- Each of a drill's three feed handles has a thumb button at its outer end. This rod passes the button's movement through the handle to a switch mechanism in the hub.
- Handle: steel, 189 mm long, with a 6.5 mm bore right through.
- Inner end: a steel tip, 9 mm in diameter, with an M6 thread 9 mm deep. At rest its face lies against the handle's inner end.
- Outer end: a plastic button, 20 mm in diameter, with the same thread. At rest its foot must stand 3 mm off the handle's outer end; this is the travel.
- A thumb pushes with up to about 50 N, many times a day.
- The handle turns with the shaft, so the rod works at any angle. Some oil and coolant get in.
- Make 900 a year.

Tip and button are both wider than the 6.5 mm bore, so at least one has to go on after the rod is in. I thread both ends M6, and the rod stays a plain turned part.

Bright bar of 6.35 mm fits the bore with 0.15 mm of play as it is bought. Only the ends need machining, and free-cutting steel threads cleanly. The load is small: 50 N on the 4.4 mm undercuts is 50 / 15.2 mm² = 3 MPa.

The length that matters is the full diameter between the threads. It is 192 mm, which is the handle's 189 plus the 3 mm of travel. Tip and button screw up to its ends, so the travel needs no setting.

Each end is 9 mm long: 7 mm of thread and a 2 mm undercut. The undercut gives the threading tool room to run out, so the mating part can reach the full diameter. Overall the rod measures 210 mm.

The model, in CadQuery:

```python
"""Push rod. z runs outward along the handle from the shaft's axis, which is 26 mm short of the handle's inner end."""

import cadquery as cq


def inch(fraction):
    """A stock size of bar or tool."""
    return round(fraction * INCH, 3)


INCH = 25.4
PUSH_ROD = inch(1 / 4)
RELIEF = 2
HANDLE_ROOT = 26
HANDLE_END = 215
BUTTON_TRAVEL = 3
ROD_SCREW, ROD_UNDERCUT, ROD_THREAD = 6, 4.4, 9
HANDLE_ROD = (HANDLE_ROOT - ROD_THREAD, HANDLE_END + BUTTON_TRAVEL + ROD_THREAD)


def turned(z0, steps, edge=0.5):
    """A stepped round from z0: each step is a diameter and the z at which it ends. Both ends are chamfered."""
    body, z = cq.Workplane("XY"), z0
    for d, end in steps:
        body = body.union(cq.Workplane("XY", origin=(0, 0, z)).circle(d / 2).extrude(end - z))
        z = end
    return body.faces("<Z or >Z").edges().chamfer(edge)


def make_threaded_rod(low, high, ends=2):
    """Bright rod with M6 on its top end, or on both"""
    foot = [(ROD_SCREW, low + ROD_THREAD - RELIEF), (ROD_UNDERCUT, low + ROD_THREAD)] if ends == 2 else []
    return turned(low, [*foot, (PUSH_ROD, high - ROD_THREAD), (ROD_UNDERCUT, high - ROD_THREAD + RELIEF), (ROD_SCREW, high)])


result = make_threaded_rod(*HANDLE_ROD)
```
